Inside a robot's wrist, a short cross shaft carries a mitre gear at one end and a belt pulley at the other. This part holds the shaft and goes into the wrist as a finished unit. Lengths in mm along the shaft, from the point where the gear axes cross.

- Wrist: bore Ø75 from 60 to a flat face at 120, with four M6 threads on Ø90. The pocket outside the face is 108 wide.
- Shaft: Ø20, in two 6004 bearings (42 × 12). The gear's shim meets the inner one at 48; a collar meets the outer one at 130. The pulley starts at 134.
- Gear side: fluid grease, which must not reach the belt. Shaft seal 20 × 35 × 7; O-ring 71 × 2.5.
- Peak driving forces, square to the shaft: gear 1.25 kN at 29, belt 1.3 kN at 144.
- Up to 3,200 rpm.
- 400 a year.

Both loads hang outside the bearings, so I set these as far apart as the gear and the collar allow: 48 to 60 and 118 to 130, with centres 70 mm apart. Adding the forces at their worst, each bearing sees about 2.1 kN before belt tension and the gear's thrust: 1.3 × 90/70 + 1.25 × 25/70 at the outer one.

The piece is round throughout, so it is turned from 7075-T6 and drilled. The bearing seats are 0.012 mm under size for a light press.

The spigot is 74.86 mm and slides into the wrist's bore. A flange of 104 × 10 mm sits on the face, inside the 108 mm pocket and 4 mm short of the pulley. Four M6 screws hold it.

Behind the inner bearing a 35 mm seat takes the shaft seal. An O-ring groove at 111 closes the gap round the spigot, so the grease has no way to the belt. The inner seat starts at 49, which leaves the bearing 1 mm proud toward the gear.

The model, in CadQuery:

```python
"""Cartridge."""

import cadquery as cq

CLEARANCE = {3: 3.4, 4: 4.5, 5: 5.5, 6: 6.6, 8: 9, 10: 11, 12: 13.5, 16: 17.5, 20: 22}

EASY_FIT = 0.07
SNUG = 0.006
SHAFT_SEAL_D = 35
CORD_GROOVE = 3.4
CORD_DEPTH = 1.9

CROSS_SEAL_FLOOR = 70
CARTRIDGE_RING_Z = 111

spigot = 37.5 - EASY_FIT
bore = 21 - SNUG
seal = SHAFT_SEAL_D / 2
groove_floor = 37.5 - CORD_DEPTH

CARTRIDGE_PROFILE = [
    # spigot, with the groove of its O-ring
    (spigot - 1, 49),
    (spigot, 50),
    (spigot, CARTRIDGE_RING_Z - CORD_GROOVE / 2),
    (groove_floor, CARTRIDGE_RING_Z - CORD_GROOVE / 2),
    (groove_floor, CARTRIDGE_RING_Z + CORD_GROOVE / 2),
    (spigot, CARTRIDGE_RING_Z + CORD_GROOVE / 2),
    (spigot, 120),
    # flange
    (52, 120),
    (52, 129),
    (51, 130),
    # stepped bore, from the top down
    (bore + 0.5, 130),
    (bore, 129.5),
    (bore, 118),
    (18, 118),
    (18, 116),
    (15, 116),
    (15, CROSS_SEAL_FLOOR),
    (seal, CROSS_SEAL_FLOOR),
    (seal, 60.7),
    (seal + 0.7, 60),
    (bore, 60),
    (bore, 49.5),
    (bore + 0.5, 49),
]

result = (
    cq.Workplane("XZ")
    .polyline(CARTRIDGE_PROFILE)
    .close()
    .revolve(360, (0, 0, 0), (0, 1, 0))
    # flange screws
    .faces(">Z")
    .workplane(origin=(0, 0, 130))
    .polarArray(45, 45, 360, 4)
    .hole(CLEARANCE[6], 10)
)
```
